On a tracked machine, each track's beam hangs from a flat shelf that sticks out from the chassis side wall. This part braces shelf against wall.

- Shelf and wall meet at 90 degrees; take that corner as datum. A fillet weld joins them there, on the braces' side. The shelf reaches 58 mm out, and the beam is welded under it from 40 mm out.
- Two braces a side share the load. Each takes 0.95 kN upward, acting 110 mm out from the wall. Count on no help from other members.
- The track's upper run begins 35 mm out from the wall. Beyond that line nothing may stand higher than 100 mm above the shelf.
- Mud, stones and vibration.
- 1,200 a year.

The load puts 0.95 kN x 110 mm = 105 N m into the corner. A flat triangle in the plane of that moment is the stiffest simple answer, and a laser cuts it from 4 mm S235 with no further work.

It stands 110 mm up the wall. At its root the cut inner corner leaves 102 mm of that, so the section modulus is 4 x 102² / 6 = 6,940 mm3 and the stress is 15 MPa. The height is there to spread the push and pull along the wall's thin plate. The stress is higher further out, because the brace tapers faster than the moment falls. Where the beam begins, 40 mm out, the brace is 39 mm high and its section modulus is 1,030 mm3; 0.95 kN x 70 mm = 67 N m makes 65 MPa there, against a yield point of 235. Beyond that the beam shares the moment.

Along the shelf it runs 56 mm and stops 2 mm short of the edge, which leaves a ledge for the weld. Both tips are cut blunt at 6 mm, because a sharp tip would burn away in welding. The sloping edge is only 50 mm high where the track begins.

The inner corner is cut off by 8 x 8 mm, which clears the weld between shelf and wall. A square corner would ride on that weld instead of seating: with legs of 4 mm, the weld would hold the brace 2 mm off both plates.

CAD program (FreeCAD, mm):

```python
"""Gusset."""

import FreeCAD as App
import Part
from FreeCAD import Vector

TUB_X = 278
TUB_T = 4
GUSSET_H = 110
SHELF_X = 336


def plate(outline, thickness):
    """A flat plate from its corners."""
    points = [Vector(x, y, 0) for x, y in outline]
    face = Part.Face(Part.makePolygon(points + points[:1]))
    return face.extrude(Vector(0, 0, thickness))


reach = SHELF_X - TUB_X - 2
relief = 8  # clears the weld between shelf and wall

result = plate([(relief, 0), (reach, 0), (reach, 6), (6, GUSSET_H), (0, GUSSET_H), (0, relief)], TUB_T)
Part.show(result)
```
